- Holds a telephone handset upright on the rear panel of a hospital robot. Staff put it back with one hand.
- Handset: 160 g, 190 long. Its lower end is 46 wide, 38 thick and 46 high; above that it gets thinner. A 3.5 mm cord leaves the bottom, 20 from its back.
- Panel: upright steel sheet, with two M3 threads 30 apart.
- Datum: the point midway between the threads and 60 below them. Room on the panel: 39 to one side, 50 to the other, 45 down. Nothing limits the depth.
- The robot starts, stops and bumps over door sills.
- Disinfectant wipes every day.
- Build rate: 100 a year.

A pocket that swallows the handset's whole thick end keeps it in over door sills without a latch. Inside it is 49 mm wide, 42 mm deep and 47 mm high, against 46 × 38 × 46. The last 5 mm of the mouth flare by 2 mm a side to guide a one-handed return.

The cord must not have to be threaded. A 12 mm slot runs through the floor and on up the front wall, so handset and cord go in together.

The back carries on above the pocket as a 3 mm tab, with its two screws 10 mm over the mouth, where a key reaches them straight from the front. Walls are 3 mm, and 4 mm at the sides, which the flare thins to 2 mm at the rim and 1.4 mm at its corners.

It is sintered in nylon and painted. At 100 a year, that avoids a mould with a core and a slide for the screw holes.

CAD program (build123d, mm):

```python
"""Holster, drawn on its back: the origin is the datum on the panel's face, y points up the panel and z out from it."""

from build123d import *

CLEAR = {3: 3.4, 4: 4.5, 5: 5.5, 6: 6.6}


def rod(d, z0, z1, mode=Mode.ADD):
    """A cylinder from z0 to z1 at each of the current places."""
    with Locations((0, 0, (z0 + z1) / 2)):
        Cylinder(d / 2, abs(z1 - z0), mode=mode)


def bore(d, z0, z1):
    rod(d, z0, z1, Mode.SUBTRACT)


def slab(x, y, z, mode=Mode.ADD):
    """A box between pairs of coordinates."""
    with Locations((sum(x) / 2, sum(y) / 2, sum(z) / 2)):
        Box(abs(x[1] - x[0]), abs(y[1] - y[0]), abs(z[1] - z[0]), mode=mode)


width = 49

half = width / 2
with BuildPart() as pocket:
    with BuildSketch(Plane.XZ):
        with Locations((0, 24)):
            RectangleRounded(width + 8, 48, 5)
    extrude(amount=-50)
    slab((-20, 20), (0, 68), (0, 3))
    with BuildSketch(Plane.XY.offset(3)):
        Polygon((-half, 3), (half, 3), (half, 45), (half + 2, 50), (-half - 2, 50), (-half, 45), align=None)
    extrude(amount=42, mode=Mode.SUBTRACT)
    slab((-6, 6), (0, 50), (16, 48), Mode.SUBTRACT)
    with Locations((15, 60), (-15, 60)):
        bore(CLEAR[3], 0, 3)

result = pocket.part
```
